The forearm of a robot is a Ø56 tube with 3 mm walls. Design the part that joins it to the roll joint's reducer. Heights are from the reducer's output face, towards the tube.

- Reducer output: Ø92, twelve M4 threads on an 84 mm circle, and a slip hole for one Ø4 pin on that circle, midway between two threads. The pin is pressed into this part.
- A fixed ring surrounds the joint up to +1 mm, with a Ø110.6 bore. The heads of its screws, inside that bore, reach up to −10 mm. The gap must be sealed against spray and keep grease in.
- Drive shafts up to Ø22 run through the middle.
- Loads: 204 N m of torque and 246 N m of tilt.
- The screws must be reached from outside, with the tube already attached for good.
- The joint's zero must show.
- Ten a year, in a general machine shop.

The tube is narrower than the screw circle, so the part is a cone: Ø104 beside the reducer, Ø70 where a collar takes the tube. The tube's end, turned to Ø55, sits 20 mm deep in a socket and is welded there. Both are 304.

The M4 screws stand 42 mm from the axis and the collar's radius is 35, so a driver passes beside the tube. Twelve flutes, cut with a 20 mm ball mill in line with the screws, open the cone from outside, and the ribs between them stay. Down each flute, an Ø8 counterbore makes room for head and driver. The heads seat 7 mm above the reducer.

With 3.7 kN each, the screws hold 12 × 3.7 × 0.15 × 42 mm = 280 N m by friction, against 204. The tilt adds about 1 kN to the worst one.

At the foot, a Ø110 rim reaches over the reducer's output and carries a 3 mm O-ring in a groove, inside the fixed ring. The zero mark is engraved on that rim.

The model, in CadQuery:

```python
"""Forearm root, on the roll joint, A4. Z points towards the tube, and the reducer's output face is at Z = 156."""

import math
import cadquery as cq

SLIDE = 0.06
DOWEL_FIT = 0.02
REAM_RUN = 0.6  # how far the drill goes past a reamer
DOWEL_LONG = 10  # half is in each piece
LEAD, EDGE = 0.5, 1  # chamfers: lead-in, and the seams that show
CLEAR, SPOT = 4.5, 8
OUTPUT, OUT_CIRCLE, OUT_SCREW, OUT_COUNT = 92, 84, 4, 12  # the reducer's output
OUTPUT_FACE = 156
RING_END = 157
SEAL_CORD, SEAL_SQUEEZE, SEAL_WIDTH, SEAL_LIP = 3, 0.14, 1.3, 1.2  # the joint's O-ring; squeeze and groove as shares of it
MARK_LONG = 6
MARK_DEEP = 0.3
MARK_VEE = 60
TUBE_WALL, TUBE_SKIM = 3, 0.5  # a tube's ends are turned by so much, to fit what is welded on
FORE_TUBE, ROOT_BASE, ROOT_CONE_END, ROOT_COLLAR, ROOT_END, ROOT_SOCKET = 28, 160, 212, 35, 242, 20
ROOT_SKIRT, ROOT_SCREW_SEAT, FLUTE_RADIUS, FLUTE_FROM, FLUTE_DEPTH = 150, 163, 10, 169, 4.5

base = 52
seal_land = base + 3  # the radius that carries the joint's O-ring
recess = (OUTPUT + SLIDE) / 2
socket = FORE_TUBE - TUBE_SKIM + SLIDE
floor = ROOT_END - ROOT_SOCKET

root = (
    cq.Workplane("XZ")
    .polyline([
        (recess, ROOT_SKIRT + LEAD),
        (recess + LEAD, ROOT_SKIRT),
        (seal_land - LEAD, ROOT_SKIRT),
        (seal_land, ROOT_SKIRT + LEAD),
        (seal_land, ROOT_BASE - LEAD),
        (seal_land - LEAD, ROOT_BASE),
        (base, ROOT_BASE),
        (ROOT_COLLAR, ROOT_CONE_END),
        (ROOT_COLLAR, ROOT_END - EDGE),
        (ROOT_COLLAR - EDGE, ROOT_END),
        (socket + LEAD, ROOT_END),
        (socket, ROOT_END - LEAD),
        (socket, floor),
        (FORE_TUBE - TUBE_WALL, floor),
        (FORE_TUBE - TUBE_WALL, ROOT_CONE_END),
        (ROOT_COLLAR, OUTPUT_FACE),
        (recess, OUTPUT_FACE),
    ])
    .close()
    .revolve(360, (0, 0), (0, 1))
)

# The flutes between the ribs, round-ended and sloping with the cone
cone = base + (ROOT_COLLAR - base) * (FLUTE_FROM - ROOT_BASE) / (ROOT_CONE_END - ROOT_BASE)
low = cq.Vector(cone + FLUTE_RADIUS - FLUTE_DEPTH, 0, FLUTE_FROM)
high = cq.Vector(ROOT_COLLAR + FLUTE_RADIUS + 0.2, 0, ROOT_CONE_END)
length = (high - low).Length
bend = FLUTE_RADIUS * math.sqrt(0.5)
flute = (
    cq.Workplane(cq.Plane(low, high - low, (0, 1, 0)))
    .moveTo(-FLUTE_RADIUS, 0)
    .threePointArc((-bend, bend), (0, FLUTE_RADIUS))
    .lineTo(length, FLUTE_RADIUS)
    .threePointArc((length + bend, bend), (length + FLUTE_RADIUS, 0))
    .close()
    .revolve(360, (0, 0), (1, 0))
)
for k in range(OUT_COUNT):
    root = root.cut(flute.rotate((0, 0, 0), (0, 0, 1), (k + 0.5) * 360 / OUT_COUNT))

# The O-ring's groove
seal_bore = round(2 * (seal_land + LEAD - SEAL_CORD))
seal_track = seal_bore / 2 + SEAL_CORD * (1 - SEAL_SQUEEZE / 2)  # the radius of the polished bore that the O-ring runs in
bottom = seal_track - SEAL_CORD * (1 - SEAL_SQUEEZE)
wide = SEAL_WIDTH * SEAL_CORD
groove = (
    cq.Workplane("XY", origin=(0, 0, RING_END - SEAL_LIP - wide))
    .circle(seal_land + 1)
    .circle(bottom)
    .extrude(wide)
)
root = root.cut(groove)

# The output's screws
root = (
    root.copyWorkplane(cq.Workplane("XY", origin=(0, 0, ROOT_CONE_END)))
    .polarArray(OUT_CIRCLE / 2, 180 / OUT_COUNT, 360, OUT_COUNT)
    .cboreHole(CLEAR, SPOT, ROOT_CONE_END - ROOT_SCREW_SEAT)
)

# A dowel is pressed into one piece and slips into the other.
reamed = OUT_SCREW - DOWEL_FIT
reamer_drill = round(reamed - 0.22, 1)
root = (
    root.copyWorkplane(cq.Workplane(cq.Plane((0, 0, OUTPUT_FACE), (1, 0, 0), (0, 0, -1))))
    .pushPoints([(OUT_CIRCLE / 2, 0)])
    .cboreHole(reamer_drill, reamed, DOWEL_LONG / 2, DOWEL_LONG / 2 + REAM_RUN)
)

# The zero mark: a fine V, with the cutter's cone at both ends.
half_wide = 2 * MARK_DEEP * math.tan(math.radians(MARK_VEE / 2))
mark_plane = cq.Workplane("XY", origin=(seal_land, 0, ROOT_BASE - MARK_LONG / 2))
vee = (
    mark_plane
    .polyline([(-MARK_DEEP, 0), (MARK_DEEP, -half_wide), (MARK_DEEP, half_wide)])
    .close()
    .extrude(MARK_LONG)
)
end = (
    mark_plane
    .polyline([(-MARK_DEEP, 0), (MARK_DEEP, 0), (MARK_DEEP, half_wide)])
    .close()
    .revolve(180, (0, 0), (-1, 0))
)
mark = vee.union(end).union(end.mirror("XY", (0, 0, ROOT_BASE)))
root = root.cut(mark)

result = root
```
